- One of a pair that hangs a head mount on a driven saddle, free to float up by 5 mm.
- Datum: the lower 4 mm pin in the mount's column; y rearward, z up.
- Column: second pin at z 18, a diamond pin 3.98 across that bears to front and rear only; M3 threads at y 6, z 0 and 18.
- Saddle: a 4 mm bar at y 71.5, z 101 carries the cheek from below.
- The right-hand one also bears a light barrier: 2 mm peg at y 96.5, z 59; M3 screw at z 69.
- To be cleared: a fixed splash sheet at y 13.5 to 15 that hangs down to z 50; a motor plate from y 49.5 rearward, whose screws reach z 44 when the mount is lowest.
- Load: 9 N at rest, 60 N if the drive jams downward.
- Damp surroundings. 800 a year.

All forces lie in one plane, so a flat plate is enough: 1.5 mm stainless 304, laser cut, with the pin holes reamed to 4.02. The pins carry the load, the lower one sets the height and the diamond pin the angle, and the two screws only hold the plate on.

The outline is cranked. A low arm passes under the splash sheet, the plate rises behind it, and the rear arm starts at z 50, above the motor plate. One shape serves both sides, barrier holes included.

The slot is 4.3 wide and 9 long. Less the 4 mm bar, that gives the 5 mm of float, and its upper end rests on the bar.

A jam puts 60 x 71.5 = 4290 N mm on the section through the pin holes, 29 high with about 140 mm³ of modulus left: 31 MPa. The pins, 18 apart, then carry 238 N each fore and aft; the lower one bears the 60 N too, which makes 246 N.

CAD program (build123d, mm):

```python
"""Lift cheek, drawn flat: x rearward, y up, from its lower front corner before rounding; the lower pin is at (5, 5).

The constants count y and z from the machine's own zero, where that pin is at (332.5, 86).
"""

from build123d import *

CLEAR = {3: 3.4, 4: 4.5, 5: 5.5}
CLINCH = {3: (4.2, 6.3, 1.5), 4: (5.4, 7.9, 2)}  # self-clinching nut: hole in the sheet, body across and high
DOWEL_GRIP = 0.02
SHEET_T = 1.5
BARRIER_SCREW = 10
FLOAT = 5
RELIEF = 20
SCREW_Y = 404
YOKE_Z = 139
YOKE_T = 12
SADDLE_T = 20
SADDLE_FLOOR = 8
SADDLE_Z = YOKE_Z + YOKE_T + RELIEF
BAR_PIN_Z = SADDLE_Z + SADDLE_T - SADDLE_FLOOR / 2
TOUCH_Y = 429
TOUCH_Z = YOKE_Z + YOKE_T / 2
CHEEK_OUTLINE = [(327.5, 81), (373, 81), (373, 136), (437, 136), (437, 163), (419, 163), (412, 193), (396, 193), (385, 160), (352, 160), (352, 110), (327.5, 110)]
CHEEK_DOWEL, CHEEK_DOWEL_Y, CHEEK_SCREW_Y, CHEEK_ZS = (4, 10), 332.5, 338.5, (86, 104)

y0, z0 = CHEEK_OUTLINE[0]
with BuildPart() as cheek:
    with BuildSketch() as flat:
        Polygon(*[(y - y0, z - z0) for y, z in CHEEK_OUTLINE], align=None)
        fillet(flat.vertices(), 3)
        with Locations((-y0, -z0)):
            with Locations((SCREW_Y, BAR_PIN_Z - FLOAT / 2)):
                SlotOverall(FLOAT + 4, 4.3, rotation=90, mode=Mode.SUBTRACT)
            for y, d in ((CHEEK_SCREW_Y, CLEAR[3]), (CHEEK_DOWEL_Y, CHEEK_DOWEL[0] + DOWEL_GRIP)):
                with Locations(*[(y, z) for z in CHEEK_ZS]):
                    Circle(d / 2, mode=Mode.SUBTRACT)
            for rise, d in ((0, 2.1), (BARRIER_SCREW, CLINCH[3][0])):
                with Locations((TOUCH_Y, TOUCH_Z + rise)):
                    Circle(d / 2, mode=Mode.SUBTRACT)
    extrude(amount=SHEET_T)

result = cheek.part
```
